Two identical pivots are needed per tube bender, 8,000 a year. Each carries a turning part, 27 mm thick with a 17 mm reamed bore, on one side of a steel link. The link is 8 mm thick and has a 12.1 mm hole, countersunk to 13.1 mm on the side of the turning part.

On the far side of the turning part goes a light wave washer, 17.3 × 25 mm, which needs a gap of 1 mm. An M12 lock nut, 14.4 mm high, sits behind the link. The turning part pulls sideways with 2 kN at the middle of its bore. Fully tightened, the joint must still turn freely, with 0.03 to 0.15 mm of play. Grit and rain are normal.

Free turning after tightening calls for a shoulder that the nut draws against the link. The journal is therefore 28 mm long, 27 mm for the turning part and 1 mm for the washer. Its diameter of 16.92 mm leaves 0.08 mm of play.

The load stands 13.5 mm off the link, so the shoulder sees 27 N m. The journal takes that at 57 MPa. To keep the whole shoulder ring seated, from 13.1 to 16.92 mm, the preload must exceed about 8 kN. An M12 thread gives that at about 19 N m, on top of the lock nut's own drag, which is read at the wrench while the nut runs on and has yet to touch the link.

The threaded end is 24 mm long: 8 mm for the link, 14.4 mm for the nut and 1.6 mm showing. The head is 27 mm across flats, so it covers the 25 mm washer. The bolt is turned from C45 hexagon bar, with a 1.2 mm chamfer at the tip, and zinc plated.

The model, in OpenSCAD:

```openscad
// Pivot bolt.

$fn = 96;

HUB = 13.5; // half the thickness of the turning part
PIVOT_D = 17;
WASHER_GAP = 1;
BOLT_AF = 27;
BOLT_HEAD = 8;
BOLT_PLAY = 0.08;
BOLT_M = 12;
BOLT_END = 24;
TIP_CHAMFER = 1.2;
JOURNAL_L = 2 * HUB + WASHER_GAP;
eps = 0.01;

// A hexagon on z = 0, its corners chamfered at 30 degrees on top.
module hexagon(across, height) {
    inner = across / 2;
    outer = across * 0.6;
    drop = (outer - inner) * tan(30);
    intersection() {
        translate([0, 0, -eps])
            cylinder(d = across / cos(30), h = height + 2 * eps, $fn = 6);
        rotate_extrude()
            polygon([[0, 0], [outer, 0], [outer, height - drop], [inner, height], [0, height]]);
    }
}

module shank() {
    journal_r = (PIVOT_D - BOLT_PLAY) / 2;
    end_r = BOLT_M / 2;
    tip = -JOURNAL_L - BOLT_END;
    rotate_extrude()
        polygon([
            [0, tip],
            [end_r - TIP_CHAMFER, tip],
            [end_r, tip + TIP_CHAMFER],
            [end_r, -JOURNAL_L],
            [journal_r, -JOURNAL_L],
            [journal_r, eps],
            [0, eps]
        ]);
}

union() {
    hexagon(BOLT_AF, BOLT_HEAD);
    shank();
}
```
